One piece is to lead a breaker's arc into its plates and hold its bimetal adjustably. Datum: the case's rear wall and the top of the lower terminal bar; depths run forward. Below 8.4 mm height the wall steps 1.7 mm forward. The bar carries this piece and is flat from 1.9 to 10.5 mm depth. The last arc plate is 2.8 mm deep, 35 to 51 mm up. The opposite electrode's nearest face is 16.5 mm deep, 27 mm up; about 6 mm of air must remain. Ceramic side walls stand 10.4 mm apart. The bimetal, 4.5 mm wide and 0.8 mm thick, has its top face 11 mm up and runs forward from 1.9 mm depth; its rear 4.3 mm is free for joining. An M3 screw, coming up through a 3.4 mm hole in the bar and pushing under it 5 mm deep, must shift its angle and hold it for years. Faults reach 10 kA; 3,000,000 a year.

Setting and bimetal must share one piece of metal, since plastic between them would creep. So a single 1 mm steel strip, 10 mm wide to fit the ceramic walls, does both jobs. A progressive die makes it from DC01; copper plating follows.

From a foot brazed on the bar, the strip rises 9.6 mm deep, which leaves 6.4 mm to the other electrode. It then slopes back and runs up behind the last arc plate, so the gap widens and the arc climbs.

A 4 mm wide tail is lanced from the rising part and bent back over the bimetal's root, for a 4.3 mm brazed lap. The window it leaves, 6 mm wide and 10.2 mm high, lets the bimetal pass forward. Under the screw the tail bends, and so do the two 2 mm legs beside the window: together they are as wide as the tail, and they carry the full moment over 10.2 mm. With the strip's top free, they give about 70% of the turn. Each degree set thus leans the strip about 0.2 mm toward the other electrode, which leaves 6.2 mm. All that bends is steel, so the setting still needs no plastic.

Were the tail made level, the screw, which can only push, would carry no load at the nominal setting and could correct one way only. So the die leaves the bend 1 degree short, as the program draws it, with the tail's rear end 0.13 mm low, and the screw takes that up. The legs' 70% of that degree is 0.0122 rad over 10.2 mm. With 205,000 N/mm² for steel and 0.333 mm⁴ for both legs, it takes 205,000 × 0.333 × 0.0122 / 10.2 = 82 N mm, or about 18 N at the screw, 4.6 mm behind them. So the screw is loaded at the nominal setting and can correct both ways.

One millimetre of steel holds only two M3 threads, so a collar is drawn up 1.1 mm round the hole, for 2.1 mm of thread.

The part in CadQuery (millimetres):

```python
"""Arc runner. Takes the arc, and with it the fault current, off the bimetal. It is also the thermal frame:
the calibration screw, threaded in its foot, bends the lanced tail that carries the bimetal, so no plastic holds the setting.

x runs backward, with the case's rear wall at -2.4; y runs up, with the top of the lower terminal bar at -27.2;
z runs across from the middle of the strip."""

import cadquery as cq

RUNNER_TOP = 25
COPPER_T = 1.2
STEEL_T = 1
BEND_R = 1
STRIP_W = 10
BAR_Y = 27.8
BIMETAL_T = 0.8
BIMETAL_Y = -16.6
FOOT_FRONT = -8.6
FOOT_BACK = -4.3
TAIL_Y, SHELF_Y = BIMETAL_Y + (BIMETAL_T + STEEL_T) / 2, (COPPER_T + STEEL_T) / 2 - BAR_Y
RUNNER_X = -3
SPINE_X = -12
RUNNER = [(RUNNER_X, RUNNER_TOP), (RUNNER_X, 6), (SPINE_X, 0), (SPINE_X, SHELF_Y), (FOOT_BACK, SHELF_Y)]
TAIL_FALL = 0.0175  # per mm backward: the die leaves the tail's bend 1 degree short, and the calibration screw lifts it level
TAIL, TAIL_W, TAIL_WINDOW = [(SPINE_X, -13.2), (SPINE_X, TAIL_Y + 0.6), *[(x, TAIL_Y - TAIL_FALL * (x - SPINE_X)) for x in (FOOT_FRONT, FOOT_BACK)]], 4, 10.2
SET_X = -7.4
SET_D = 3
COLLAR_H = 1.1


def groove(start, d, length):
    """A round hole's tool, running up from its start."""
    return cq.Workplane("XZ", origin=(*start, 0)).circle(d / 2).extrude(-length)


def strip(points, thickness, width):
    """A bent strip along the points, which set off straight down."""
    middle = cq.Wire.makePolygon([cq.Vector(x, y, 0) for x, y in points]).fillet(BEND_R + thickness / 2)
    return cq.Workplane("XZ", origin=(*points[0], 0)).rect(thickness, width).sweep(middle)


window = (
    cq.Workplane("XY", origin=(*TAIL[0], 0))
    .box(2 * STEEL_T, TAIL_WINDOW, TAIL_W + 2 * STEEL_T)
    .translate((0, -TAIL_WINDOW / 2, 0))
)
collar = (
    cq.Workplane("XZ", origin=(SET_X, SHELF_Y + STEEL_T / 2, 0))
    .circle((SET_D + STEEL_T) / 2)
    .extrude(-COLLAR_H)
)

result = (
    strip(RUNNER, STEEL_T, STRIP_W)
    .cut(window)
    .union(strip(TAIL, STEEL_T, TAIL_W))
    .union(collar)
    .cut(groove((SET_X, SHELF_Y - STEEL_T), SET_D, 3 * STEEL_T))  # M3
)
```
